Five places on a mains-powered vending machine, two steel doors and three frame points, need a sound earth connection. The part is fixed to painted steel: door skin 1.5 mm thick or tube wall 2 mm thick. It receives an M4 screw, 6 mm long, that clamps a ring terminal and a serrated washer, 0.8 mm each; the terminal's tail reaches 14 mm from the screw. Contact must stay metal to metal for the machine's life, in a damp cabinet, and the screw must not reach the skin behind. With 200 machines a year, 1,000 are needed.

Neither the skin nor the tube wall is thick enough for a good M4 thread, and both get painted. A small block of S235, welded on before painting, solves both: the weld carries the current, and only the block's face has to be masked.

It is 5 mm thick. Under the head, terminal and washer take 1.6 mm of the 6 mm screw, so 4.4 mm enters the block. That is six turns of thread, with 0.6 mm left before the skin.

The block is 28 mm square, so the terminal's 14 mm tail lies on it whichever of the four sides the wire comes from. The corners are rounded by 4 mm. It is laser-cut from plate and tapped through. The serrated washer bites into the bare face, which should be greased once the screw is tight.

The part in FreeCAD (millimetres):

```python
"""Earth pad."""

import FreeCAD as App
import Part
from FreeCAD import Vector

EARTH_PAD_T = 5


def make_earth_pad():
    """Its face is masked when the weldment is coated."""
    pad = Part.makeBox(28, 28, EARTH_PAD_T, Vector(-14, -14, 0))
    corners = [e for e in pad.Edges if abs(e.CenterOfMass.z - EARTH_PAD_T / 2) < 1e-6]
    pad = pad.makeFillet(4, corners)
    return pad.cut(Part.makeCylinder(4 / 2, EARTH_PAD_T))


result = make_earth_pad()
Part.show(result)
```
